Forty a year, eight to a machine: the pieces that hold a white plastic table 15 mm above the deck.

The table is acetal, 10 mm thick, and the deck is laminate, also 10 mm. M3 screws pass through table, spacer and deck. They sit 7 mm in from the table's long edges, and nothing may show beyond those edges. The table is shifted by a few tenths on its screws when it is set, so the spacers must not locate it. An operator leans on it with up to 150 N, in the worst case over one spacer. The pieces can be seen from the front. Dry, indoor use.

The gap sets the length, 15 mm, and the screw sets the bore. At 3.4 mm it leaves the M3 screw the play that setting the table needs.

The outside is a balance between the table's edge and the pressure on acetal. At 8 mm the spacer stays 3 mm inside the edge. After the 0.3 mm chamfers it bears on about 34 mm², so 150 N press with 4.4 N/mm². The screw presses harder: at the 1 N m usual for M3 it pulls with about 1.7 kN, which makes 49 N/mm², and acetal creeps under that. So the table's screws are tightened to only 0.3 N m. That gives about 500 N, and with the operator's 150 N it makes 19 N/mm², under a third of acetal's yield stress of some 65 N/mm².

Stainless 304 bar is turned, drilled through and parted off. It needs no plating where it shows. There is no thread: the long screw clamps the whole stack with one nut under the deck.

The part in CadQuery (millimetres):

```python
"""Table spacer."""

import cadquery as cq

CLEARANCE = {3: 3.4, 4: 4.5, 5: 5.5, 6: 6.6, 8: 9}
EDGE = 0.3
SPACER_D = 8
SPACER_H = 15

d = SPACER_D
high = SPACER_H
size = 3

result = (
    cq.Workplane("XY")
    .circle(d / 2)
    .extrude(high)
    .faces("<Z or >Z")
    .edges()
    .chamfer(EDGE)
    .faces(">Z")
    .workplane(origin=(0, 0, high))
    .hole(CLEARANCE[size])
)
```
